Mains, air-box lead and foot pedal all connect at the back of a benchtop robot, and cooling air passes there too. Design the panel that carries these connections.

Measure x from the base's middle, positive to the machine's right, and z from its underside.

- The frame behind has openings at x 62 to 190 on both sides, z 16 to 92, and M3 threads at x 0 and ±197, z 10 and 98.
- Two sheet tabs, 24 wide, lie on the same face at x ±131.5, from z 106 down to 92.5.
- To fit: a 60 mm fan (M4 on a 50 mm square), an IEC C14 inlet (28 x 32 cut-out, M3 screws 40 apart), an M12 cable gland, an M12 pedal socket and an M4 earth screw.
- Motor drives stand behind the right opening, the mains supply behind the left.
- Pulling a plug takes up to 50 N. Fingers must not reach the fan.
- Yearly need: 500.

The panel is flat, carries little and must be earthed. I take 1.5 mm DC01 steel, laser-cut and zinc plated; the plating conducts under the earth screw, where an anodised surface would insulate.

It measures 406 x 103.5 mm and covers both openings. Two notches in the top edge clear the tabs by 1 mm at the sides and 0.5 mm below, so the panel lies flat on the frame.

The fan sits at x 130, in line with the drives. Seven slots 4 mm high let its air through; together they open about 1,250 mm². Their height keeps fingers from the fan: its blades start about 6 mm from the panel's outer face, and ISO 13857 asks for 2 mm behind a slot of up to 4 mm. Slots 4.5 mm high would open about 1,400 mm², but they need 10 mm, and the blades are 4 mm too near for that. The inlet sits at x -150, on the supply's side, with the earth screw just above it. Gland and pedal socket share x -90, one above the other in 12.5 mm holes. Six M3 screws hold the panel, three of them along each long edge.

The part in OpenSCAD (millimetres):

```openscad
// Rear panel. X is the brief's x and Y its z; the outer face lies at Z = 0, the face on the frame at Z = 1.5.

$fn = 96;
eps = 0.01;

both = [-1, 1];
clearance_3 = 3.4;
clearance_4 = 4.5;

base_half = 230;
base_height = 108;
side_width = 27;
deck_groove = 4;
bed_half = 60;
deck_play = 0.6;
deck_inner = bed_half - deck_groove + deck_play;
deck_outer = base_half - side_width + deck_groove - deck_play;
panel_t = 1.5;
panel_half = 203;
panel_bottom = 4;
panel_top = base_height - 0.5;
panel_screws = [for (x = [-197, 0, 197], z = [10, 98]) [x, z]];
fan_at = [130, 54];  // 60 mm fan
fan_bolts = 50;
inlet_at = [-150, 54];  // IEC 60320 C14 with fuse drawer
inlet_cut = [28, 32];
inlet_bolts = 40;
gland_at = [-90, 40];
pedal_at = [-90, 72];
panel_earth_at = [-160, 84];
deck_x = (deck_inner + deck_outer) / 2;
deck_tab_half = 12;
deck_tab_z = 92.5;
notch_half = deck_tab_half + 1;
notch_bottom = deck_tab_z - 0.5;
notch_r = 1;
fan_screws = [for (a = both, b = both) fan_at + [a, b] * fan_bolts / 2];
inlet_screws = [for (s = both) inlet_at + [s * inlet_bolts / 2, 0]];


module rounded_rectangle(size, r) {
    offset(r = r)
        square([size[0] - 2 * r, size[1] - 2 * r], center = true);
}

module slot(length, width) {
    hull()
        for (s = both)
            translate([s * (length - width) / 2, 0])
                circle(d = width);
}

module holes(places, d) {
    for (p = places)
        translate(p)
            circle(d = d);
}

// Clearance for a deck tab, open at the top edge, with its mouth rounded
module deck_notch() {
    height = panel_top - notch_bottom + 2 * notch_r;
    translate([deck_x, notch_bottom + height / 2])
        rounded_rectangle([2 * notch_half, height], notch_r);
    for (s = [0, 1])
        translate([deck_x, panel_top])
            mirror([s, 0])
                difference() {
                    translate([notch_half - eps, -notch_r])
                        square([notch_r + eps, notch_r + eps]);
                    translate([notch_half + notch_r, -notch_r])
                        circle(r = notch_r);
                }
}

module rear_panel_blank() {
    difference() {
        translate([0, (panel_bottom + panel_top) / 2])
            rounded_rectangle([2 * panel_half, panel_top - panel_bottom], 3);
        for (s = [0, 1])
            mirror([s, 0])
                deck_notch();
        for (k = [-3:3])
            translate(fan_at + [0, 7 * k])
                slot(round(2 * sqrt(27 * 27 - 49 * k * k)), 4);  // no higher, or a fingertip reaches the fan
        translate(inlet_at)
            rounded_rectangle(inlet_cut, 2);
        holes(concat(panel_screws, inlet_screws), clearance_3);
        holes(concat(fan_screws, [panel_earth_at]), clearance_4);
        holes([gland_at, pedal_at], 12.5);
    }
}


linear_extrude(height = panel_t)
    rear_panel_blank();
```
